- Keeps water and dirt off two small gear motors under a bronze plate on a prosthetic knee's damper.
- Datum: the plate's underside, midway between the motors; x away from the damper's barrel, y along the row of motors.
- Motors: axes at y = ±8 mm. Flanges 12 mm in x by 10 in y; bodies 9.9 mm round; solder tags end 32 mm below the plate.
- Two screw heads, 5.5 mm across and 3 high, sit between the motors at x = ±3.2 mm.
- Plate: from x = -7.5 to 11, y = ±14.5 mm, its corners rounded to 2.5 mm.
- The barrel's wall comes within 8 mm of the motors' row, at x = -8.
- A 2.4 mm lead leaves through the side at negative y, near the tags.
- No load but knocks and vibration. Hidden under covers.
- Needed: 1,500 per year.

The barrel decides the wall. From the motors' row to the barrel there are 8 mm, and half a flange takes 6. With 0.25 mm of room and a 1.2 mm wall the case ends at 7.45 mm and just clears.

So it is a plain box, 12.5 x 26.5 mm inside and 32.5 deep, which takes both motors, their tags and the screw heads between them. It is printed in PA12: nobody sees it, and a mould for such a small case would have to be paid off on 1,500 a year.

A 2 mm flange follows the plate's outline. It is bonded with sealant, on a land 4.75 mm wide on the side away from the barrel but only about 1.25 on the other three, and 0.73 at the two corners by the barrel, where the plate is rounded and the room inside is square, so the bead must be unbroken there. A 4 mm hole, 30 mm down, passes the lead and is filled with the same sealant.

The part in CadQuery (millimetres):

```python
"""Motor case. Bonded to the motor plate with sealant, which also closes the lead's hole. From the plate's underside; x counts from the damper's axis, so the motors' row is at x = 23."""

import cadquery as cq

BLOCK_X = 34
BLOCK_Z = (40, 112.5)
SPOOL_X = 23
SPOOL_Y = 8
PLATE_T = 4
PLATE_X = 15.5
PLATE_W = 29
MOTOR_W = 12
MOTOR_H = 10
MOTOR_GEARS = 15
MOTOR_CAN = 15
MOTOR_BACK = 32
MOTOR_Z = BLOCK_Z[0] - PLATE_T
MOTOR_LEAD_Z, MOTOR_LEAD_D = MOTOR_Z - MOTOR_GEARS - MOTOR_CAN, 4
BOX_WALL = 1.2


long, wide, deep = MOTOR_W + 0.5, 2 * SPOOL_Y + MOTOR_H + 0.5, MOTOR_BACK + 0.5

flange = (
    cq.Workplane("XY", origin=((PLATE_X + BLOCK_X) / 2, 0, 0))
    .rect(BLOCK_X - PLATE_X, PLATE_W)
    .extrude(-2)
    .edges("|Z")
    .fillet(2.5)
)
box = (
    cq.Workplane("XY", origin=(SPOOL_X, 0, 0))
    .rect(long + 2 * BOX_WALL, wide + 2 * BOX_WALL)
    .extrude(-deep - BOX_WALL)
    .edges("|Z")
    .fillet(BOX_WALL)
)
pocket = cq.Workplane("XY", origin=(SPOOL_X, 0, 0)).rect(long, wide).extrude(-deep)
lead = (
    cq.Workplane("XZ", origin=(SPOOL_X - 0.6, 0, MOTOR_LEAD_Z - MOTOR_Z))
    .circle(MOTOR_LEAD_D / 2)
    .extrude(PLATE_W)
)

result = flange.union(box).cut(pocket).cut(lead)
```
